One sliding piece must drive both jaws of a pneumatic gripper, outwards as it rises 5 mm and inwards as it falls. It works in a slot 6.8 mm wide, over a pocket 29 mm long with 2.6 mm corner radii. Heights z are from the pocket's floor; a cover closes the slot at 13.2 mm. Each jaw has a slanted T-slot, whose floor lies 13.9 − 0.8z mm from the axis with the jaws closed. Measured square to that floor, the T-slot is 6.8 mm wide for 2.5 mm, then 3.4 mm wide between lips 2.5 mm thick. From below comes a 5 mm rod with an M3 stud 4.5 mm long. At 8 bar it pushes up with 251 N and pulls down with 236 N. The flanks slide in grease in every cycle, 800 grippers a year.

Rising must push the jaws and falling must pull them, so each flank ends in a slanted T. The outer faces follow the jaws' floors with 0.06 mm of play. Behind them, grooves 2.8 mm wide in both sides take the jaws' lips and leave a web 3 mm thick.

The slope of 0.8 turns 5 mm of lift into 4 mm for each jaw.

The body is 24 mm long, 6.5 mm wide and 7.4 mm high. Starting 0.4 mm over the pocket's floor, it ends its lift 0.4 mm under the cover. The M3 thread is 5.3 mm deep and stays in the full-width core between the grooves.

Sliding under load calls for hard flanks on a tough core, so it is milled from 16MnCr5, case-hardened, and ground on sides and flanks.

CAD program (FreeCAD, mm):

```python
"""Wedge hook. Grooves in both sides leave a slanted T on each flank: rising, it opens the jaws.

Z is from its own underside, which lies 0.4 mm over the pocket's floor with the jaws closed."""

import math
import FreeCAD as App
import Part
from FreeCAD import Vector

DRILL_POINT = 140
PITCH = {2.5: 0.45, 3: 0.5, 4: 0.7, 5: 0.8, 12: 1, 14: 1, 20: 1}
PLATE_Z = 80
PLATE_H = 6
HEAD_Z = PLATE_Z + PLATE_H
SLOT_Z = 11.5
JAW_STROKE, GRIP_STROKE = 4, 5
SLOPE = JAW_STROKE / GRIP_STROKE
WEDGE_ANGLE = math.degrees(math.atan(SLOPE))
JAW_PLAY = 0.06
JAW_Z = HEAD_Z + SLOT_Z + JAW_PLAY / 2
RAMP_X = 12.5
HOOK_T, HOOK_PLAY, WEB_W = 2.5, 0.06, 3
WEDGE_Z, WEDGE_H, WEDGE_L, WEDGE_W, WEDGE_GROOVE_W = 96.2, 7.4, 24, 6.5, 2.8
STUD = 3
WEDGE_THREAD = 5.3
WEDGE_LEAD = 0.1


def tapped(d, depth):
    """The steps of a blind tapped hole."""
    return (d, depth), (d - PITCH[d], depth + 2 * PITCH[d])


def drilled(*steps, lead):
    """A stepped hole rising from the origin: (diameter, depth) of each step."""
    r = steps[0][0] / 2
    hole, top = Part.makeCone(r + lead, r, lead), lead
    pieces = []
    for d, depth in steps:
        pieces.append(Part.makeCylinder(d / 2, depth - top, Vector(0, 0, top)))
        top = depth
    r = steps[-1][0] / 2
    tip = r / math.tan(math.radians(DRILL_POINT / 2))
    pieces.append(Part.makeCone(r, 0, tip, Vector(0, 0, top)))
    return hole.multiFuse(pieces)


def ramp(z, inward=0):
    """X of the jaws' slanted floor at height z over their underside, or of a face so far inward of it."""
    return RAMP_X - SLOPE * z - inward / math.cos(math.radians(WEDGE_ANGLE))


def band(outer, inner, low, high, lift=0):
    """The corners of a slanted strip between two depths from the ramp, in a piece whose underside is lift over the jaws'."""
    return [(ramp(z + lift, inward), z) for z, inward in ((low, inner), (low, outer), (high, outer), (high, inner))]


def prism(corners, y, width):
    """The corners (x, z) of a profile, extruded along Y from y."""
    points = [Vector(x, y, z) for x, z in corners]
    return Part.Face(Part.makePolygon(points + points[:1])).extrude(Vector(0, width, 0))


WEDGE_LIFT = WEDGE_Z - JAW_Z
WEDGE_HEEL_Z = (ramp(WEDGE_LIFT, HOOK_PLAY) - WEDGE_L / 2) / SLOPE
WEDGE_TOP_X = ramp(WEDGE_LIFT + WEDGE_H, HOOK_PLAY)
WEDGE_CORNERS = [(-WEDGE_L / 2, 0), (WEDGE_L / 2, 0), (WEDGE_L / 2, WEDGE_HEEL_Z), (WEDGE_TOP_X, WEDGE_H), (-WEDGE_TOP_X, WEDGE_H), (-WEDGE_L / 2, WEDGE_HEEL_Z)]
WEDGE_GROOVE = (HOOK_T - HOOK_PLAY, HOOK_T - HOOK_PLAY + WEDGE_GROOVE_W)

wedge = prism(WEDGE_CORNERS, -WEDGE_W / 2, WEDGE_W)
groove = band(*WEDGE_GROOVE, 0, WEDGE_H, WEDGE_LIFT)
for side in (-1, 1):
    for end in (-1, 1):
        corners = [(end * x, z) for x, z in groove]
        wedge = wedge.cut(prism(corners, side * WEB_W / 2, side * WEDGE_W))
wedge = wedge.cut(drilled(*tapped(STUD, WEDGE_THREAD), lead=WEDGE_LEAD))

result = wedge
Part.show(result)
```
